One lead screw works eight syringes at once; this part joins them.

- Datum: the screw's axis and the part's top face.
- Plungers: 8 mm ends, entering from above at ±30, ±54, ±78 and ±102. Each presses down with up to 108 N. Each must come free from the front when its syringe is changed.
- Lead nut: 20 mm body, from below, with a flange 38 x 22 and M4 threads at ±14.5.
- Guides: 10 mm upright shafts at ±126, in bushes 14 in diameter and 25 long.
- A slotted light sensor on the right wall marks the home position. Its 5 mm gap lies in the plane of the row, from 141 to 150.
- Motion: 60 mm up and down, at up to 10 mm/s.
- 150 a year.

All eight forces, 860 N, meet at the nut, so the part is a beam held in its middle. It is 6061 aluminium, 275 mm long, 22 wide and 16 thick, with a 40 mm boss round the nut. The moment in the middle is 108 x 264 = 28,500 N mm. Beside the 20.1 mm bore that gives about 34 MPa, which is low. Stiffness matters more: the outer plungers lag by about 0.16 mm, or 0.3% of the stroke.

All upright bores are milled in one set-up, because the bushes, nut and plungers must be parallel or the slide binds.

Each plunger stands in a socket 8.2 mm wide and 8 mm deep. The socket's floor takes the thrust, and an M3 screw from the front only locks the plunger for the return stroke.

A fin 2 mm thick runs out to 148 mm on the right and breaks the sensor's beam, with 1.5 mm free on each side beyond 144.5 mm. Nearer the beam's end the 7 mm fillets at its root thicken it, and at the gap's mouth they still leave more than 0.5 mm on each side. It is part of the beam, so home can't shift.

CAD program (OpenSCAD, mm):

```openscad
// Crosshead.

$fn = 96;

CLEAR_4 = 4.5;
SYRINGE_XS = [-102, -78, -54, -30, 30, 54, 78, 102];
PLUNGER_SOCKET = 8;
CROSSHEAD_T = 16;
CROSSHEAD_L = 275;
CROSSHEAD_W = 22;
CROSSHEAD_BOSS_D = 40;
FIN_X = 148;
FIN_T = 2;
GUIDE_X = 126;
GUIDE_BUSH_D = 14;
NUT_D = 20;
NUT_SCREW_X = 14.5;
SIDES = [-1, 1];
eps = 0.01;

// A hole down from the origin; lead is a chamfer at the mouth.
module hole(d, depth, lead = 0) {
    translate([0, 0, -depth])
        cylinder(d = d, h = depth + eps);
    if (lead > 0)
        translate([0, 0, -lead])
            cylinder(r1 = d / 2, r2 = d / 2 + lead + eps, h = lead + eps);
}

// Rounds the inner corners of an outline.
module fillet_inner(r) {
    offset(r = -r) offset(delta = r) children();
}

// A bar with a round boss in its middle.
module beam_outline(length, width, boss_d) {
    fillet_inner(8) {
        square([length, width], center = true);
        circle(d = boss_d);
    }
}

module crosshead() {
    difference() {
        translate([0, 0, -CROSSHEAD_T])
            linear_extrude(CROSSHEAD_T)
                fillet_inner(7) {
                    beam_outline(CROSSHEAD_L, CROSSHEAD_W, CROSSHEAD_BOSS_D);
                    translate([0, -FIN_T / 2])
                        square([FIN_X, FIN_T]);  // breaks the home sensor's beam
                }

        translate([0, 0, -CROSSHEAD_T])
            rotate([180, 0, 0])
                hole(NUT_D + 0.1, CROSSHEAD_T + eps, lead = 0.5);

        for (side = SIDES) {
            translate([side * NUT_SCREW_X, 0, 0])
                hole(CLEAR_4, CROSSHEAD_T + eps);
            translate([side * GUIDE_X, 0, 0])
                hole(GUIDE_BUSH_D, CROSSHEAD_T + eps, lead = 0.5);
        }

        for (x = SYRINGE_XS) {
            translate([x, 0, 0])
                hole(8.2, PLUNGER_SOCKET, lead = 0.5);
            translate([x, -CROSSHEAD_W / 2, -PLUNGER_SOCKET / 2])
                rotate([90, 0, 0])
                    hole(3, CROSSHEAD_W / 2);
        }
    }
}

crosshead();
```
